In each outlet of a CEE 7/3 socket, a sprung contact must press on the earth strips at both sides of the plug, which are 32 to 33 apart, and touch them before the live pins make contact, that is, more than 14.4 above its seat. The seat is flat, with a 3 mm rivet on the plug axis, pin collars of 9.8 diameter centred 9.5 to either side, and grooves 3.9 wide leading outward between them; the cover lets the contact rise through slots 4.2 wide, from 15.3 to 22.2 off the axis, with a roof 19.9 above the seat. It carries the fault current of a 16 A circuit wired in up to 2.5 mm², in damp air, to a brass link 4.5 wide that is spot-welded on top of it, 7.5 off the axis toward one groove, and 400,000 are needed a year.

Both sides of the plug can be served by one strip bent into a U and held by the rivet in its middle. Phosphor bronze, 0.7 thick, gives the spring and does not rust; a progressive die cuts it and a multi-slide bends it.

The strip is 3.7 wide, so it runs in the 3.9 grooves and has 2.6 mm², just above the wire's section. Bronze conducts only about 15% as well as copper, so it warms more than the wire. A 16 A breaker may let through some 40,000 A²s of a 6 kA fault, which heats the strip by about 50 K when both arms share it and by about 200 K if one arm carries it all; the bronze withstands either for that moment. Round the 3.1 rivet hole it widens to a hub of 6.8, which keeps the same section there and passes between the collars.

The arms rise to 18.9, 1 below the roof, and curl inward. Their tips stand 29 apart and touch the plug 15.5 above the seat, 1 mm before the live pins make contact. A plug spreads each tip by 1.5 to 2. I estimate 7 to 10 N a side, still to be measured. The ends turn outward again, so the plug slides past them either way.

CAD program (CadQuery, mm):

```python
"""Earth bow."""

import cadquery as cq

RIVET_HOLE = 3.1
CONTACT_T = 0.7
CONTACT_R = 1.4
BOW_T, BOW_R, BOW_W = CONTACT_T, CONTACT_R, 3.7
ARM = ((19.6, 0), (19.6, 20.7), (14.1, 15.2), (16, 13.3))
BOW_HUB = 6.8


def offset_line(points, distance):
    """The corners of a polyline in XZ moved to its left by distance."""
    normals = [
        (b - a).normalized().cross(cq.Vector(0, 1, 0))
        for a, b in zip(points, points[1:])
    ]
    before = [normals[0], *normals]
    after = [*normals, normals[-1]]
    return [
        p + (m + n) * (distance / (1 + m.dot(n)))
        for p, m, n in zip(points, before, after)
    ]


def strip(line, width, t, r):
    """A strip of thickness t bent along a centre line, with its underside on z = 0."""
    centre = [cq.Vector(u, 0, v + t / 2) for u, v in line]
    # every bend turns left, so the left side is the inside of them all
    inner = offset_line(centre, t / 2)
    outer = offset_line(centre, -t / 2)
    outline = cq.Wire.assembleEdges(
        [
            *cq.Wire.makePolygon(inner).fillet(r).Edges(),
            cq.Edge.makeLine(inner[-1], outer[-1]),
            *cq.Wire.makePolygon(outer[::-1]).fillet(r + t).Edges(),
            cq.Edge.makeLine(outer[0], inner[0]),
        ]
    )
    bent = cq.Solid.extrudeLinear(outline, [], cq.Vector(0, width, 0))
    return cq.Workplane(obj=bent).translate((0, -width / 2, 0))


def both_sides(line):
    return (*[(-u, v) for u, v in line[::-1]], *line)


bow = (
    strip(both_sides(ARM), BOW_W, BOW_T, BOW_R)
    .union(cq.Workplane("XY").circle(BOW_HUB / 2).extrude(BOW_T))
    .cut(cq.Workplane("XY").circle(RIVET_HOLE / 2).extrude(BOW_T))
)

result = bow
```
